This housing holds the worm gear that moves a patient's arm on a therapy chair. Datum: the output axis, level, 78 mm above the mounting plate.

- Wheel: 65.6 mm diameter, hub 24 mm long. Its bearings sit in two lids, 75 mm square, whose seating faces are 52 mm apart. Lid spigots: 67.9 mm, 11 mm long; M5 screws on a 57 mm square.
- Worm: 23.2 mm diameter, axis 40 mm below. Front needle bearing 12 x 10 mm, 13 to 23 mm ahead of the datum. Rear bearing pair 28 x 16 mm, starting 33.5 mm behind it.
- A motor bracket, M4 on a 40 mm square, bolts on 47 mm behind and must clamp the pair.
- Plate screws: M6, 5 mm ahead and 23 mm behind, 17 mm to each side.
- The patient's hand stop has two 1.2 mm leads, which cross from side to side 34 mm behind the datum and 8 mm above the plate.
- Cover ahead: 20 mm of room at the foot, 30 at 27 mm up, 40 from 50 mm up.
- Worm thrust 1.8 kN; grease-filled, with an M6 nipple.
- 200 yearly.

Alignment matters most here, so every axis gets its bores in one set-up. I mill the case from a block of 6061. A casting would need a pattern and all the same machining.

A 68 mm bore runs straight through from side to side. It clears the wheel by 1.2 mm and locates both lids, so the two output bearings line up. The worm's bores are all cut from the rear: a 28 mm seat, a 25.5 mm chamber that clears the thread, and a reamed seat for the needle bearing at the far end. The 28 mm seat is 13.5 mm deep, so the 16 mm pair stands 2.5 mm proud for the motor bracket to clamp.

The front is cut back in steps to a narrow foot, to follow the cover. Four M6 threads, 14 mm deep, enter the solid metal under the worm. A 6 mm hole also crosses the foot from side to side. The nipple's thread is high on the rear face.

CAD program (FreeCAD, mm):

```python
"""Gear case. Closed by the sealed bearings, and packed with 25 g of polyglycol worm gear grease.

The origin is on the mounting plate, 145 mm behind the output axis and 78 mm below it; x points to the rear, z up.
"""

import math
import FreeCAD as App
import Part
from FreeCAD import Vector

OUT_X, OUT_Z = -145, 78
WORM_CENTRES = 40
WORM_Z = OUT_Z - WORM_CENTRES
WORM_FRONT = -167
WORM_SHOULDER = -111.5
FRONT_BEARING = (8, 12, 10)
THRUST_BEARING = (12, 28, 8)
CASE_W, CASE_SQUARE, CASE_R, CASE_BORE, CASE_REAR, WORM_ROOM = 52, 75, 9, 68, -98, 25.5
NIPPLE_Z, LEAD_WAY = 90, (-111, 8)
CASE_CHIN = [(-162, 0, 0), (-162, 16, 8.5), (-172, 27, 8), (OUT_X - CASE_SQUARE / 2, 50, 8)]
CASE_SCREWS = [(x, y) for x in (-150, -122) for y in (-17, 17)]
LID_BOLTS = 57
BELL_BOLTS = 40
X, Y, Z = Vector(1, 0, 0), Vector(0, 1, 0), Vector(0, 0, 1)
PITCH = {2: 0.4, 3: 0.5, 4: 0.7, 5: 0.8, 6: 1, 8: 1.25, 10: 1.5}
DRILL_POINT = 0.3  # of the diameter, at 118 degrees


def corners(a):
    return [(i * a / 2, j * a / 2) for i in (-1, 1) for j in (-1, 1)]


def spot(at, way):
    """A place whose z points along way."""
    x = Y if abs(way.x) > 0.99 else X
    return App.Placement(at, App.Rotation(x, way.cross(x), way, "ZXY"))


class Bore:
    """A hole from the point at, along a direction; depth is that of the full diameter, or of the thread."""

    def __init__(self, kind, at, along, d, depth, sink):
        self.kind = kind  # drilled, tapped, reamed or bored (flat floor)
        self.at = Vector(*at)
        self.along = along
        self.d = d
        self.depth = depth
        self.sink = sink  # diameter of the 90 degree chamfer at its mouth

    @property
    def pilot(self):
        """Diameter and depth of the drill that goes first."""
        if self.kind == "tapped":
            return round(self.d - PITCH[self.d] + 0.01, 1), self.depth + 2.5 * PITCH[self.d]
        if self.kind == "reamed":
            return (round(self.d - 0.2, 1) if self.d < 13 else round(2 * self.d - 1) / 2), self.depth + 1
        return self.d, self.depth


def drilled(at, along, d, depth, sink=0):
    return Bore("drilled", at, along, d, depth, sink)


def tapped(at, along, d, depth, sink=0):
    return Bore("tapped", at, along, d, depth, sink)


def reamed(at, along, d, depth, sink=0):
    return Bore("reamed", at, along, d, depth, sink)


def bored(at, along, d, depth, sink=0):
    return Bore("bored", at, along, d, depth, sink)


def drill(shape, bores):
    """Cuts the holes from the shape."""
    for bore in bores:
        r, (core, deep) = bore.d / 2, bore.pilot
        rim = [(0, 0), *([(bore.sink / 2, 0), (r, bore.sink / 2 - r)] if bore.sink else [(r, 0)]), (r, bore.depth)]
        if deep > bore.depth:
            rim += [(core / 2, bore.depth), (core / 2, deep)]
        rim += [(0, deep + (0 if bore.kind == "bored" else DRILL_POINT * core)), (0, 0)]
        tool = Part.Face(Part.makePolygon([Vector(x, 0, z) for x, z in rim])).revolve(Vector(0, 0, 0), Z, 360)
        tool.Placement = spot(bore.at, bore.along)
        shape = shape.cut(tool)
    return shape


def outline(points):
    """A face in the XZ plane through corners (x, z, radius)."""
    places = [Vector(x, 0, z) for x, z, r in points]
    bends = []  # start, middle and end of the arc at each corner
    for i, p in enumerate(places):
        r = points[i][2]
        if not r:
            bends.append((p, None, p))
            continue
        back = (places[i - 1] - p).normalize()
        ahead = (places[(i + 1) % len(places)] - p).normalize()
        half = back.getAngle(ahead) / 2
        inward = (back + ahead).normalize()
        reach = r / math.tan(half)
        bends.append((p + back * reach, p + inward * (r / math.sin(half) - r), p + ahead * reach))
    edges = []
    for (start, middle, end), following in zip(bends, bends[1:] + bends[:1]):
        if middle is not None:
            edges.append(Part.Arc(start, middle, end).toShape())
        edges.append(Part.LineSegment(end, following[0]).toShape())
    return Part.Face(Part.Wire(edges))


CASE_TOP, CASE_BACK = OUT_Z + CASE_SQUARE / 2, OUT_X + CASE_SQUARE / 2
CASE_SIDE = [(CASE_REAR, 0, 0), (CASE_REAR, WORM_Z + CASE_W / 2, 0), (CASE_BACK, WORM_Z + CASE_W / 2, 8.5), (CASE_BACK, CASE_TOP, CASE_R), (CASE_CHIN[-1][0], CASE_TOP, CASE_R), *CASE_CHIN[::-1]]
CASE_SIDE_HOLES = {side: [tapped((OUT_X + x, side * CASE_W / 2, OUT_Z + z), Y * -side, 5, 12) for x, z in corners(LID_BOLTS)] for side in (-1, 1)}
CASE_WHEEL_ROOM = bored((OUT_X, CASE_W / 2, OUT_Z), Y * -1, CASE_BORE, CASE_W + 1, CASE_BORE + 1)
CASE_REAR_HOLES = [bored((CASE_REAR, 0, WORM_Z), X * -1, THRUST_BEARING[1], CASE_REAR - WORM_SHOULDER, THRUST_BEARING[1] + 1),
                   bored((CASE_REAR, 0, WORM_Z), X * -1, WORM_ROOM, CASE_REAR - WORM_FRONT - FRONT_BEARING[2] + 1),
                   reamed((WORM_FRONT + FRONT_BEARING[2] - 1, 0, WORM_Z), X * -1, FRONT_BEARING[1] - 0.02, FRONT_BEARING[2]),
                   *[tapped((CASE_REAR, y, WORM_Z + z), X * -1, 4, 14) for y, z in corners(BELL_BOLTS)]]
CASE_JIG_HOLES = [*[tapped((x, y, 0), Z, 6, 14) for x, y in CASE_SCREWS], tapped((CASE_BACK, 0, NIPPLE_Z), X * -1, 6, 9),
                  drilled((LEAD_WAY[0], CASE_W / 2, LEAD_WAY[1]), Y * -1, 6, CASE_W + 1)]  # the hand stop's leads cross through the foot

case = outline(CASE_SIDE).translated(Vector(0, -CASE_W / 2, 0)).extrude(Vector(0, CASE_W, 0))
case = drill(case, [CASE_WHEEL_ROOM, *CASE_SIDE_HOLES[1], *CASE_SIDE_HOLES[-1], *CASE_REAR_HOLES, *CASE_JIG_HOLES])

result = case
Part.show(result)
```
